- Foot under a fence post, which it fixes to a concrete floor.
- Post: 50 mm square aluminium tube, 2 mm wall, corners of radius 4. The datum is its centre.
- At the corners a second post stands right against the first, with a foot of its own, so nothing may project beyond the post on those sides.
- On the one free side, a machine's foot plate begins 140 mm from the datum.
- At one post a tall housing is hung on that side later, from 40 mm above the floor. At another the panel's lowest rail runs over that side, 55 mm above the floor; that post is also bolted to its neighbour.
- Load: 250 N sideways at the floor. The panel is steadied higher up by other parts.
- Sites use M10 floor anchors. Needed: 180 a year.

With the panel steadied higher up, the foot only keeps the post in its place, so a flat plate will do. It is laser-cut from 6 mm 6061-T6, which welds to the post and is coated with it.

Three edges are flush with the post: the plate is 50 mm wide with corners of radius 4. All the room for anchors therefore lies in a tail on the free side. The plate is 160 mm long and ends 135 mm from the post's centre, 5 mm short of the machine's foot plate.

Two 11 mm holes for M10 anchors sit 60 and 110 mm from the centre. The nearer one is 35 mm from the post's face, so a drill and a socket can come straight down at five of the six posts. Where a housing is hung above it, that anchor has to be set first. Under the rail there is no room to drill, so that foot stays unanchored and its post relies on the bolts to its neighbour.

CAD program (build123d, mm):

```python
"""Fence shoe."""

from build123d import *

PROFILE = 50
PROFILE_R = 4
SHOE_L, SHOE_T = 160, 6
CLEARANCE = {4: 4.5, 5: 5.5, 6: 6.6, 8: 9, 10: 11, 12: 13.5, 16: 17.5}  # ISO 273, medium
CUT = Mode.SUBTRACT

with BuildPart() as shoe:
    with BuildSketch():
        with Locations(((SHOE_L - PROFILE) / 2, 0)):
            RectangleRounded(SHOE_L, PROFILE, PROFILE_R)
        with Locations((60, 0), (110, 0)):
            Circle(CLEARANCE[10] / 2, mode=CUT)  # for M10 floor anchors
    extrude(amount=SHOE_T)

result = shoe.part
```
